Resellers of our air gripper want to put their own name and rating on it, so each unit leaves us with an empty marking field. We fit 6,000 a year, by hand, as the last step of assembly.

The field goes on the front of an anodised aluminium housing. Taking the housing's centreline and base as datum, there is a flat band 24.6 mm wide and 59.8 mm high, sunk 0.4 mm below the face. It is centred on the centreline and starts 0.3 mm above the base. The middle of the field goes on the centreline, 31.5 mm above the base. Mounting brackets bolt against that face, so nothing may stand above it. The surface is clean and dry when the field is applied. In use it sees room air, fingers and traces of grease, but no load.

A self-adhesive label needs no holes and no tool to fit. It is cut from white PET film on a steel-rule die, and stays blank for the reseller's print.

The film is 0.1 mm thick. In a band 0.4 mm deep it lies 0.3 mm below the face, so a bracket does not touch it. At 8 x 30 mm it sits well inside the flat band, and hand placement needs no fixture. The corners have a 1.5 mm radius, because square ones lift first when fingers rub over them.

The model, in CadQuery:

```python
"""Label. Origin in the middle of its glued back, not at the housing's base; Y points up the housing, Z out of its front."""

import cadquery as cq

LABEL_W = 8
LABEL_H = 30
LABEL_T = 0.1
LABEL_R = 1.5

result = (
    cq.Workplane("XY")
    .rect(LABEL_W, LABEL_H)
    .extrude(LABEL_T)
    .edges("|Z")
    .fillet(LABEL_R)
)
```
